Four keys work a toy controller through its front wall. One piece should carry them all.

Origin at the middle of the front, x along it.
- The wall is 1.5 mm thick. Its openings are a 10.5 mm square at (13, 0), two rounded triangles about 11 mm across at (13, ±14), and a 6.5 x 10.5 mm one at (26, 0).
- Four pegs, 2 mm across and 2.6 mm long, stand on the wall's inner face at x = 9.5 and 27 mm, y = ±20.5 mm.
- Click switches lie behind each key, their stems 1.9 mm from that inner face.
- A window's ledge ends at x = -1.5 mm, a speaker's ring begins at x = 31.7 mm.
- Fitted without glue or screws; touched by children's fingers; 100,000 a year.

The switches bring their own click and return, so the keys need only a soft skin that lets each move by itself. I mould all four on one silicone mat; compression moulding suits so flat a piece.

The mat is 25 x 46 mm and 1.6 mm thick. That leaves 0.3 mm to the switch stems, so no key is pressed at rest. It ends 0.7 mm short of the speaker's ring. The keys rise 2.5 mm from it, through the 1.5 mm wall, and stand 1 mm proud for the finger. They are 0.25 mm smaller than their openings all round, so they don't bind.

Four holes of 1.9 mm stretch over the 2 mm pegs. That holds the mat against the wall while the shell is turned over and closed, with no glue.

CAD program (build123d, mm):

```python
"""Key mat. x and y run from the middle of the front; z = 0 is the mat's back, 1.6 behind the wall's inner face, and the keys point toward +z."""

from build123d import *

DRAFT = 0.6
BRICK_WALL = 1.5
KEY_X = 13
KEY_STEP = 14
KEY_SIZE = 10
STOP_KEY = (26, 6)
MAT_T = 1.6
KEY_PROUD = 1
MAT_PEGS, MAT_PEG_D, MAT_GRIP = [(x, y) for x in (9.5, 27) for y in (-20.5, 20.5)], 2, 0.1
Z = Vector(0, 0, 1)
KEYS = [(KEY_X, 0), (KEY_X, -KEY_STEP), (KEY_X, KEY_STEP), (STOP_KEY[0], 0)]


def oblong(length, width, radius=0, at=(0, 0)):
    with BuildSketch() as s:
        with Locations(at):
            RectangleRounded(length, width, radius) if radius else Rectangle(length, width)
    return s.sketch


def drafted(sketch, z0, z1, edge=0, taper=DRAFT):
    """The sketch drawn from z0 to z1, narrowing on its way; edge rounds its far rim."""
    with BuildPart() as p:
        extrude(sketch, abs(z1 - z0), dir=Z)
        if taper:
            draft(p.faces().filter_by(lambda f: abs(f.normal_at().Z) < 0.5), Plane.XY, taper)
        if edge:
            fillet(p.edges().group_by(Axis.Z)[-1], edge)
        if z1 < z0:
            mirror(about=Plane.XY, mode=Mode.REPLACE)
    return Pos(0, 0, z0) * p.part


def straight(sketch, z0, z1):
    return drafted(sketch, z0, z1, taper=0)


def key_outlines():
    """The enter key, the two arrow keys and the stop key."""
    arrows = []
    for x, y in KEYS[1:3]:
        out = KEY_SIZE / 2 * (1 if y > 0 else -1)
        with BuildSketch() as s:
            Polygon(*[(x - KEY_SIZE / 2 - 1, y - out), (x + KEY_SIZE / 2 + 1, y - out), (x, y + 1.4 * out)][::1 if y > 0 else -1], align=None)
            fillet(s.vertices(), 1.2)
        arrows.append(s.sketch)
    return [oblong(KEY_SIZE, KEY_SIZE, 1.2, KEYS[0]), *arrows, oblong(STOP_KEY[1], KEY_SIZE, 1.2, KEYS[3])]


with BuildPart() as p:
    add(straight(oblong(STOP_KEY[0] - KEY_X + KEY_SIZE + 2, 2 * KEY_STEP + 2 * KEY_SIZE - 2, 2, ((KEY_X + STOP_KEY[0]) / 2 - 1, 0)), 0, MAT_T))
    for key in key_outlines():
        add(straight(key, MAT_T, MAT_T + BRICK_WALL + KEY_PROUD))
    with Locations(*MAT_PEGS):
        Hole((MAT_PEG_D - MAT_GRIP) / 2)

result = p.part
```
